A sack-handling robot stands on a welded steel pedestal. This part carries one corner of it, between the floor plate and the top plate.
- The plates' facing surfaces are 297 mm apart and parallel. The part is joined to both.
- The four corner centres form a rectangle of 710 x 590 mm, each 75 mm in from two edges of the top plate. Nothing may project past those edges.
- Thin wall plates, fixed to floor and top plate, butt against its flanks.
- Worst load per corner: 20 kN up or down from the arm's tipping moment, with 4.5 kN sideways from the waist drive's peak torque.
- The arm's accuracy depends on a stiff stand.
- Dusty indoor hall; painted with the pedestal.
- 800 a year.

The load is modest, but it comes from every side and stiffness counts, so a closed square section suits best. It is equally stiff both ways and offers flat flanks for the wall plates. I take S235 square tube, 120 x 120 x 6 mm, which stays 15 mm inside the top plate's edges.

Its area is about 2,640 mm², so 20 kN gives 8 MPa. The side load bends it, held at both ends, with 4,500 x 297 / 2 = 670 N m, which adds about 7 MPa. That is far below yield and leaves the section to stiffness.

The post is sawn square to 297 mm and needs no other work. Equal length across the four matters more than finish, so they are cut against one stop. The top plate's seats can be milled after welding, which removes what the welds pull.

The model, in build123d:

```python
"""Pedestal post."""

from build123d import *

PEDESTAL_H = 340
PED_FLOOR_T = 20
PED_TOP_T = 23
POST_W = 120
POST_WALL = 6
PED_INSIDE = PEDESTAL_H - PED_FLOOR_T - PED_TOP_T

with BuildPart() as post:
    with BuildSketch():
        RectangleRounded(POST_W, POST_W, 2 * POST_WALL)
        RectangleRounded(POST_W - 2 * POST_WALL, POST_W - 2 * POST_WALL, POST_WALL, mode=Mode.SUBTRACT)
    extrude(amount=PED_INSIDE)

result = post.part
```
